A servo motor's rear ball bearing, 47 mm outside and 14 mm wide, must slide along its seat under a 90 N spring while it carries 650 N radially. The seat belongs in a die-cast aluminium bracket, bored 50 H6 and 17.5 mm deep. Over the first 12 mm or so that bore has a free wall of 3.5 to 4 mm; its last few millimetres lie in the bracket's stiff plate. The bearing starts 1 mm inside the open end, and behind it a spring and a shim of up to 46.8 mm must pass. Everything may reach 90 °C, where aluminium outgrows steel by about 0.00049 mm per kelvin on this diameter. 20,000 are made a year.

Steel grows with the bearing's ring; aluminium would open round it when hot and be beaten out. So the bearing gets a thin S355 liner, turned from tube and pressed in.

The press must survive heat. At 90 °C the fit loses 70 × 0.00049 = 0.034 mm. An outside of 50.08 h6 is 0.045 to 0.08 mm tight when cold, so at least 0.011 mm is left.

Pressing also squeezes a wall of 1.5 mm inward. The bore is therefore made 47.06 H6: 47 mm, 0.01 mm of least play, and 0.05 mm for what the press closes. No finishing is needed after assembly.

The stiff plate would pinch the deep end more than the rest and leave a taper. The leading 5 mm are turned down to 49.9 mm and lie free there. They also start the sleeve square before the 12.5 mm land bites.

CAD program (CadQuery, mm):

```python
"""Bearing sleeve."""

import cadquery as cq

LOOSE_PLAY = 0.1
LEAD = 0.5  # lead-in chamfer
HOUSING_Z = 14
HOUSING_L = 113
REAR_BEARING = (20, 47, 14)
REAR_BEARING_Z = 113
WAVE_ROOM = 2.2
SLEEVE_OD, SLEEVE_FIT, SLEEVE_PLAY = 50, 0.08, 0.01  # steel seat in which the rear bearing slides, with its least play once pressed in; still tight at 90 C
SLEEVE_CLOSES, SLEEVE_PILOT_L = 0.05, 5  # the loose sleeve's bore is wider by what pressing closes it; its pilot lies free in the bracket's stiff plate
SHIM_T = 0.3
BRACKET_HUB_H = 15
BRACKET_Z = HOUSING_Z + HOUSING_L

BRACKET_SEAT_Z = REAR_BEARING_Z + REAR_BEARING[2] + WAVE_ROOM + SHIM_T - BRACKET_Z
SLEEVE_L, SLEEVE_R, SLEEVE_BORE_R = BRACKET_HUB_H + BRACKET_SEAT_Z, (SLEEVE_OD + SLEEVE_FIT) / 2, (REAR_BEARING[1] + SLEEVE_PLAY + SLEEVE_CLOSES) / 2
SLEEVE_PILOT_R, SLEEVE_LAND_L = (SLEEVE_OD - LOOSE_PLAY) / 2, SLEEVE_L - SLEEVE_PILOT_L
SLEEVE_OUTSIDE = [(SLEEVE_PILOT_R - 0.4, SLEEVE_L), (SLEEVE_PILOT_R, SLEEVE_L - 1.2), (SLEEVE_PILOT_R, SLEEVE_LAND_L + LEAD), (SLEEVE_R, SLEEVE_LAND_L), (SLEEVE_R, 0)]
SLEEVE_INSIDE = [(SLEEVE_BORE_R + LEAD, 0), (SLEEVE_BORE_R, LEAD), (SLEEVE_BORE_R, SLEEVE_L)]

sleeve = (
    cq.Workplane("XZ")
    .polyline([*SLEEVE_OUTSIDE, *SLEEVE_INSIDE])
    .close()
    .revolve(360, (0, 0, 0), (0, 1, 0))
)

result = sleeve
```
